Two of these pins join a 2.5 mm nose plate to the front of a crimping tool's 13 mm thick frame, through 4.1 mm holes 11 mm apart in both. The plate lengthens the floor under a long plug, so at worst the whole 1,500 N crimp crosses the joint sideways, 750 N to a pin, 20,000 times. Both outer faces are open, the plate must come off for service, and the yearly need is 100,000.

A sideways load on a joint that must come apart suits a plain headed pin with a bought E-clip. At 100,000 a year it is cold headed from 16MnCr5, grooved, case hardened and ground.

The shank is 3.97 mm in diameter, 0.13 mm under the holes. Shear is 750 / 12.4 = 61 MPa, so 4 mm is ample.

The head, 6.6 mm across and 1.5 mm high, bears on the frame's rear. The groove starts 15.5 mm from it, just where the plate ends. It is 3.2 mm in diameter for a DIN 6799 clip and 0.85 mm wide, so a 0.6 mm clip has 0.25 mm of end play. The pin ends 2 mm past the plate, with a 0.3 mm chamfer to lead it in.

The model, in FreeCAD:

```python
"""Nose pin."""

import FreeCAD as App
import Part
from FreeCAD import Vector

FRAME_T = 13
NOSE_PLATE_T = 2.5
PIN_D = 4
CENTRE_D = 6
PIN_PLAY = 0.03
PIN_END = 2
END_PLAY = 0.25
HEAD_RIM, HEAD_H = 1.3, 1.5  # pin heads
NOSE_STACK = FRAME_T + NOSE_PLATE_T
CLIPS = {PIN_D: (3.2, 7, 0.6), CENTRE_D: (4, 9, 0.7)}  # DIN 6799: groove, outside, thickness


def stud(d, length, fit):
    shank = Part.makeCylinder((d + fit) / 2, length)
    top = max(shank.Faces, key=lambda f: f.CenterOfMass.z)
    shank = shank.makeChamfer(0.3, top.Edges)
    head = Part.makeCylinder(d / 2 + HEAD_RIM, HEAD_H, Vector(0, 0, -HEAD_H))
    bottom = min(head.Faces, key=lambda f: f.CenterOfMass.z)
    head = head.makeFillet(0.5, bottom.Edges)
    return shank.fuse(head).removeSplitter()


d = PIN_D
grip = NOSE_STACK

groove, _, clip_t = CLIPS[d]
clip_groove = Part.makeCylinder(d, clip_t + END_PLAY, Vector(0, 0, grip)).cut(
    Part.makeCylinder(groove / 2, clip_t + END_PLAY, Vector(0, 0, grip))
)

result = stud(d, grip + PIN_END, -PIN_PLAY).cut(clip_groove)
Part.show(result)
```
